Four AAA cells in series power a handheld instrument. This contact ends the row: one meets a cell's plus pole, another carries a soldered spring for a minus end. Heights are from the bay's floor, depths from its end wall.

- Cell axis: height 5.2 mm. The plus pole is 3.7 mm across and stands 1.2 mm above the cell's shoulder.
- Spring: 3.6 mm inside diameter, to be centred on the cell axis; it presses with about 4 N.
- Two upright grooves hold the contact's edges against the end wall. They are about 0.6 mm deep, and their bottoms are 9.6 mm apart at the door and 9.4 mm at the floor; the ribs that form them reach at least to depth 1.6 mm.
- The door closes the bay at height 10.7 mm.
- The floor is 1.2 mm thick, with a 3.2 x 1.2 mm slot at the end wall. An AWG28 lead is hooked on and soldered behind it.
- 25 mA, 100 mA at most.
- 6,000 a year.

One stamping serves both ends of the row, because the same pip meets a plus pole or centres a spring. It is 0.3 mm DC01 steel, nickel plated against rust and for soldering.

The plate is 9.2 x 10.4 mm. That leaves 0.1 to 0.2 mm a side in the grooves and 0.3 mm under the door. The end wall backs it, so thin strip carries the 4 N.

The pip stands 0.7 mm high. Without it the cell's shoulder would come to 0.3 + 1.2 = 1.5 mm and strike the ribs at 1.6 mm before the pole touched. With it the shoulder stops at 2.2 mm. Its 3.4 mm base fits inside the 3.6 mm spring.

A 2.6 mm tag passes through the floor and is bent 90° under the end wall, which locks the contact in place. The inside radius is one strip thickness, so the steel doesn't crack. A 1.2 mm hole lets the lead hook in before soldering.

CAD program (OpenSCAD, mm):

```openscad
// Terminal contact.

$fn = 96;
eps = 0.001;

PLAY = 0.2;
RIB = 1.2;
CELL_PITCH = 10.8;
CELL_Z = 7;
BAY_FLOOR = 1.8;
STRIP_T = 0.3;
CONTACT_H = 10.4;
PIP_Y = CELL_Z - BAY_FLOOR;
PIP_D = 2;
PIP_H = 0.7;
TAG_W = 2.6;
TAG_L = 4.8;
TAG_HOLE = 1.2;
TAG_R = 0.3;
TAG_ANGLE = 90;

function contact_width(cells) = cells * CELL_PITCH - RIB - 2 * PLAY;

module rounded_rectangle(w, h, r) {
    offset(r) square([w - 2 * r, h - 2 * r], center = true);
}

module at_pips(cells) {
    for (i = [0 : cells - 1])
        translate([(i - (cells - 1) / 2) * CELL_PITCH, PIP_Y, 0]) children();
}

// A plate with a tag, and a pip for each cell: it meets the plus pole, or centres a spring.
module flat_contact(cells) {
    difference() {
        union() {
            linear_extrude(STRIP_T) difference() {
                union() {
                    translate([0, CONTACT_H / 2])
                        rounded_rectangle(contact_width(cells), CONTACT_H, 0.5);
                    rounded_rectangle(TAG_W, 2 * TAG_L, 0.5);
                }
                translate([0, TAG_W / 2 - TAG_L]) circle(d = TAG_HOLE);
            }
            at_pips(cells) translate([0, 0, STRIP_T])
                cylinder(h = PIP_H, r1 = PIP_D / 2 + PIP_H, r2 = PIP_D / 2);
        }
        at_pips(cells) translate([0, 0, -eps])
            cylinder(h = PIP_H + eps, r1 = PIP_D / 2 + PIP_H + eps, r2 = PIP_D / 2);
    }
}

// The space around the tag, up to the root of its bend.
module tag_side(shift) {
    translate([-TAG_W, -RIB - TAG_L + shift, -STRIP_T])
        cube([2 * TAG_W, TAG_L, 3 * STRIP_T]);
}

cells = 1;

allowance = TAG_ANGLE * PI / 180 * (TAG_R + STRIP_T / 2);

union() {
    difference() {
        flat_contact(cells);
        tag_side(-eps);
    }

    translate([0, -RIB, -TAG_R]) {
        // The bend
        rotate([0, -90, 180])
            rotate_extrude(angle = TAG_ANGLE)
                translate([TAG_R, -TAG_W / 2]) square([STRIP_T, TAG_W]);

        // The rest of the tag
        rotate([TAG_ANGLE, 0, 0])
            translate([0, RIB, TAG_R])
                intersection() {
                    translate([0, allowance, 0]) flat_contact(cells);
                    tag_side(eps);
                }
    }
}
```
